The steering gear of a coaxial drone sits on a deck round the mast and needs a cover that comes off without removing the rotor above. Two pieces a drone make 300 a year.

Heights are from the top of a band of 53 mm radius, on which the cover stands. Four plates, each 20 mm wide, are glued round the band; they reach radius 54 and stand 1 mm above its top. Inside the band a cone rises 10 mm to the deck, its radius falling from 51.45 to 51.15; screws can go into it. On the deck, servo mounts reach radius 49.6 up to a height of 15, and servos 47.7 up to 29. Measured along one line across the mast, though, whatever of them is higher than 16 stays within 43.0 of the axis. Above them the swashplate's links turn, sweeping a radius of 36.4 where they leave the cover at about 68. The rotor's yoke turns from a height of 71 up.

Folded blades hang outside from radius 55. Rain enters along the links and must leave again. The cover sees sun, knocks and -28 to 54 °C.

The rotor can't be lifted off, so the cover splits upright into two like halves that leave sideways, once lifted 1.5 mm over the plates on the band; the yoke leaves 3.4 for that. One mould makes both.

Each half has a 1.5 mm wall and is 67.6 mm high. It leans in from 53 to about 51.5 mm radius, then rounds over at 22 mm to an opening of 37 mm radius, 0.6 outside the links' sweep. A raised lip, 2 mm wide, surrounds the opening; its top slopes so that it leaves the mould.

Two M2 bolts at each seam join the halves, at heights of 21 and 56 mm. The bosses of the lower ones reach in among the servos, so the seam lies on the line where they clear a servo mount, by 0.7 mm. One end of a half has round pockets for heads, the other hexagonal ones for nuts, so a half fits its twin. The pockets run out through the side with 0.6° of draft, so they need no slides. Two M2.5 screws near the rim hold each half to the cone, and a 4 mm hole just above the deck drains it.

Polycarbonate takes knocks in the cold. The moulding lies on its seam.

CAD program (CadQuery, mm):

```python
"""Shoulder shell. Its z = 0 is the top of the band; the constants in Z and the heights in SEAM_BOLTS count from the ground, 303 below."""

import math
import cadquery as cq

CORE_R = 53
BAND_Z, BAND_H = 294, 9
DECK_Z1 = 313
SHOULDER_TOP_Z, SHOULDER_R, SHOULDER_ROUND, SHOULDER_BORE_R, SHOULDER_T = 371, 50.8, 22, 37, 1.5
SHOULDER_LIP_W, SHOULDER_LIP_FALL = 2, 0.4  # a raised lip round the opening; its top slopes for the mould
SEAM = 0.2  # two like halves, which come off sideways for work on the servos and links
SEAM_BOLTS = ((47.5, 324), (44, 359))  # distance from the axis and height above the ground of the bolts that join them
SEAM_POCKET_D, SEAM_NUT_AF, SEAM_FLOOR, SEAM_BOSS_D, SEAM_DRAFT = 4.6, 4.1, 2, 7.2, 0.6
SHELL_SCREW_Z, DRAIN_AZ = 305.3, 25


def radial_hole(angle, z, d, depth):
    """The cutter of a hole that goes in from a place on the core's cylinder."""
    return (
        cq.Workplane("YZ", origin=(CORE_R, 0, z))
        .circle(d / 2)
        .extrude(-depth)
        .rotate((0, 0, 0), (0, 0, 1), angle)
    )


def turned(points):
    """A turned piece, from its (radius, height) corners."""
    return cq.Workplane("XZ").polyline(points).close().revolve(360, (0, 0), (0, 1))


BAND_TOP_Z = BAND_Z + BAND_H
SHOULDER_H = SHOULDER_TOP_Z - BAND_TOP_Z
RIM_DRAFT = 0.08


def shoulder_solid(wall=0):
    """All that lies inside the shoulder's outer or inner skin."""
    top, rim = SHOULDER_H - wall, [] if wall else [(CORE_R, RIM_DRAFT)]
    lip_r, lip_z = SHOULDER_BORE_R + SHOULDER_LIP_W, top - SHOULDER_LIP_FALL
    solid = (
        turned([(0, 0), (CORE_R - SHOULDER_T, 0), *rim, (SHOULDER_R - wall, top), (0, top)])
        .edges("%CIRCLE").edges(">Z")
        .fillet(SHOULDER_ROUND - wall)
    )
    if not wall:
        lip = (
            turned([(0, top / 2), (lip_r, top / 2), (lip_r, lip_z - SHOULDER_LIP_FALL), (SHOULDER_BORE_R, lip_z), (0, lip_z)])
            .edges("%CIRCLE").edges(">>Z[-2]")
            .fillet(0.8)
        )
        solid = solid.union(lip)
    return solid


def seam_slots(side, y, d):
    """Drafted slots that run from the bolts at one end of a half out through the side."""
    return (
        cq.Workplane("ZX", origin=(0, y, 0))
        .pushPoints([(z - BAND_TOP_Z, side * (x + SEAM_BOSS_D)) for x, z in SEAM_BOLTS])
        .slot2D(2 * SEAM_BOSS_D + d, d, 90)
        .extrude(CORE_R, taper=-SEAM_DRAFT)
    )


def seam_pockets():
    """Round ones for the heads at one end of a half, hexagonal ones for the nuts at the other; all run out through the side."""
    pockets = seam_slots(1, SEAM_FLOOR, SEAM_POCKET_D)
    # the nut pockets are drawn at their wide end and narrow towards the floor
    flat = SEAM_NUT_AF / 2 + CORE_R * math.tan(math.radians(SEAM_DRAFT))
    corner = flat / math.cos(math.radians(30))
    for x, z in SEAM_BOLTS:
        nut = (
            cq.Workplane("XZ", origin=(-x, SEAM_FLOOR + CORE_R, z - BAND_TOP_Z))
            .polyline([
                (-2 * SEAM_BOSS_D, -flat),
                (corner / 2, -flat),
                (corner, 0),
                (corner / 2, flat),
                (-2 * SEAM_BOSS_D, flat),
            ])
            .close()
            .extrude(CORE_R, taper=SEAM_DRAFT)
        )
        pockets = pockets.union(nut)
    return pockets


def shoulder_moulding():
    bosses = (
        seam_slots(1, 0, SEAM_BOSS_D)
        .union(seam_slots(-1, 0, SEAM_BOSS_D))
        .intersect(shoulder_solid(SHOULDER_T / 2))
    )
    half = (
        cq.Workplane("XY")
        .box(3 * CORE_R, 2 * CORE_R, 3 * SHOULDER_H, centered=(True, False, True))
        .translate((0, SEAM / 2, 0))
    )
    return (
        shoulder_solid()
        .cut(shoulder_solid(SHOULDER_T))
        .cut(cq.Workplane("XY").circle(SHOULDER_BORE_R).extrude(SHOULDER_H + 2))
        .intersect(half)
        .union(bosses)
        .cut(seam_pockets())
    )


shell = shoulder_moulding()

# screws and drain
for angle in (45, 135):
    shell = shell.cut(radial_hole(angle, SHELL_SCREW_Z - BAND_TOP_Z, 2.7, 2))
shell = shell.cut(radial_hole(DRAIN_AZ, DECK_Z1 + 2 - BAND_TOP_Z, 4, 2.3))

seam_holes = (
    cq.Workplane("ZX")
    .pushPoints([(z - BAND_TOP_Z, side * x) for side in (1, -1) for x, z in SEAM_BOLTS])
    .circle(2.4 / 2)
    .extrude(SEAM_FLOOR)
)

result = shell.cut(seam_holes)
```
